- Job: floor, nose and rear wall of a tracked robot's sealed electric hull. 5 a year.
- Datum: x from the middle, y rearward from the drive axis, z from the ground.
- Side plates: inner faces at x ±196, welded on. A rim is welded on top at z 470.
- Outer faces: nose y −262, rear y 700, underside z 142.
- An equipment tray closes the underside. Its units fill x ±160, y −177 to 147; M6 screws at x ±60 and ±181, y −197 and 195, and at x ±181, y −66 and 64.
- A battery, 80 kg, 330 wide, z 161 to 449, leaves by the rear on rails at x ±150, 462 long. Hatch screws: M6 at x ±183, z 167, 259, 351, 443.
- Nose: 120 fan at z 390 (screws 105 apart, which also hold a hose-proof hood outside), lamp leads 8 thick at x ±88, z 199 (the lamps' sealant closes their holes), M6 at x ±184, z 172 and 292.
- Jolts of 2 g, stones from below, hose water.

The brief asks for three walls of a sealed hull. One sheet of 3 mm S235, laser-cut and folded three times, gives nose, floor and rear wall without a weld between them. It welds readily to the sides.

Two of the folds are 45° bends that make a 15 mm slope under the nose, so the front edge rides over stones.

At 2 g each battery rail presses 785 N on the floor, 46 from the side plate: 785 × 46 / 462 = 78 Nmm per mm, and 6 × 78 / 3² = 52 MPa.

The floor opening is 332 × 364, which passes the tray's units with 6 each side. The rear one is 340 × 291: 5 each side of the battery and 26 of wall left beside it for seal and screws. Corners have radius 6.

The 24 M6 points are 8.8 holes for closed clinch nuts, since 3 mm holds too little thread and an open nut would let water in.

The model, in build123d:

```python
"""Hull pan."""

from functools import cache
from math import acos, sin, tan
from build123d import *

sides = (-1, 1)
clear = {3: 3.4, 4: 4.5, 5: 5.5, 6: 6.6, 8: 9, 10: 11, 12: 13}
closed_nut_hole_d = 8.8
hull_x, hull_front, hull_rear, hull_floor, hull_top, hull_chamfer = 200, -262, 700, 142, 470, 15
pan_t, side_t = 3, 4
nose_screws = [(s * 184, z) for s in sides for z in (172, 292)]
lamp_lead = (88, 199)
lamp_lead_d = 8
vent_z = 390
vent_d = 112
vent_pitch = 105
vent_screws = [(a * vent_pitch / 2, b * vent_pitch / 2) for a in sides for b in sides]
hatch_opening = (170, 160, 451)
hatch_screws = [(s * 183, z) for s in sides for z in (167, 259, 351, 443)]
tray_opening = (166, -183, 181)
tray_screws = [(x, y) for x in (-181, -60, 60, 181) for y in (-197, 195)] + [(s * 181, y) for s in sides for y in (-66, 64)]
UP = (0, 0, 1)
FRONT = (0, -1, 0)
REAR = (0, 1, 0)
BASE = (Align.CENTER, Align.CENTER, Align.MIN)
CUT = Mode.SUBTRACT


def level(points, z):
    return [(x, y, z) for x, y in points]


def facing(point, way):
    """A place whose z points along way."""
    return Plane(origin=point, z_dir=way).location


def corner_points(points, k, reach):
    before, here, after = (Vector(*points[i % len(points)]) for i in (k - 1, k, k + 1))
    return here + (before - here).normalized() * reach, here + (after - here).normalized() * reach


def rounded_corner(points, k, r):
    """Start, middle and end of the arc of radius r in corner k."""
    here = Vector(*points[k])
    a, b = (p - here for p in corner_points(points, k, 1))
    half = acos(a.dot(b)) / 2
    return here + a * (r / tan(half)), here + (a + b).normalized() * (r / sin(half) - r), here + b * (r / tan(half))


def outline(plane, *corners):
    """A closed sketch through corners (x, y), or (x, y, radius) where they are round."""
    points = [c[:2] for c in corners]
    arcs = [rounded_corner(points, k, c[2]) if len(c) > 2 else (Vector(*c),) for k, c in enumerate(corners)]
    with BuildSketch(plane) as sketch:
        with BuildLine():
            for arc, following in zip(arcs, arcs[1:] + arcs[:1]):
                if len(arc) > 1:
                    ThreePointArc(*arc)
                if (arc[-1] - following[0]).length > 1e-6:
                    Line(arc[-1], following[0])
        make_face()
    return sketch.sketch


def folded_corners(line, t, r):
    """Corners of the section of bent sheet: its metal lies left of the line; r is the inside radius where a corner gives none."""
    ways = [(Vector(*b[:2]) - Vector(*a[:2])).normalized() for a, b in zip(line, line[1:])]
    near, far = [], []
    for corner, a, b in zip(line, ways[:1] + ways, ways + ways[-1:]):
        point, inside = corner[:2], corner[2] if len(corner) > 2 else r
        other = Vector(*point) + Vector(-a.Y - b.Y, a.X + b.X) * (t / (1 + a.dot(b)))
        turn = a.cross(b).Z
        radii = [(), ()] if abs(turn) < 1e-9 else [(inside + t,), (inside,)] if turn > 0 else [(inside,), (inside + t,)]
        near.append((*point, *radii[0]))
        far.append((other.X, other.Y, *radii[1]))
    return near + far[::-1]


def folded(plane, line, t, r):
    return outline(plane, *folded_corners(line, t, r))


def panel(x0, x1, y0, y1, r=0, plane=Plane.XY):
    return outline(plane, *[(x, y, r) if r else (x, y) for x, y in ((x0, y0), (x1, y0), (x1, y1), (x0, y1))])


def boss(d, points, way, length, mode=Mode.ADD):
    with Locations(*[facing(p, way) for p in points]):
        Cylinder(d / 2, length, align=BASE, mode=mode)


def drill(d, points, way, depth):
    boss(d, points, way, depth, CUT)


hull_line = [(hull_front, hull_top), (hull_front, hull_floor + hull_chamfer), (hull_front + hull_chamfer, hull_floor), (hull_rear, hull_floor), (hull_rear, hull_top)]
pan_x = hull_x - side_t


def opening(size, plane=Plane.XY):
    return panel(-size[0], *size, 6, plane)


closed_nuts = [([(x, hull_front, z) for x, z in nose_screws], REAR), (level(tray_screws, hull_floor), UP), ([(x, hull_rear, z) for x, z in hatch_screws], FRONT)]


@cache
def make_hull_pan():
    with BuildPart() as pan:
        extrude(folded(Plane.YZ, hull_line, pan_t, 4), pan_x, both=True)
        drill(lamp_lead_d + 0.5, [(s * lamp_lead[0], hull_front, lamp_lead[1]) for s in sides], REAR, pan_t)
        extrude(opening(tray_opening, Plane.XY.offset(hull_floor)), pan_t, mode=CUT)
        extrude(opening(hatch_opening, Plane.XZ.offset(-hull_rear)), pan_t, mode=CUT)
        for points, way in closed_nuts:
            drill(closed_nut_hole_d, points, way, pan_t)
        drill(vent_d, [(0, hull_front, vent_z)], REAR, pan_t)
        drill(clear[4], [(x, hull_front, vent_z + z) for x, z in vent_screws], REAR, pan_t)
    return pan.part


result = make_hull_pan()
```
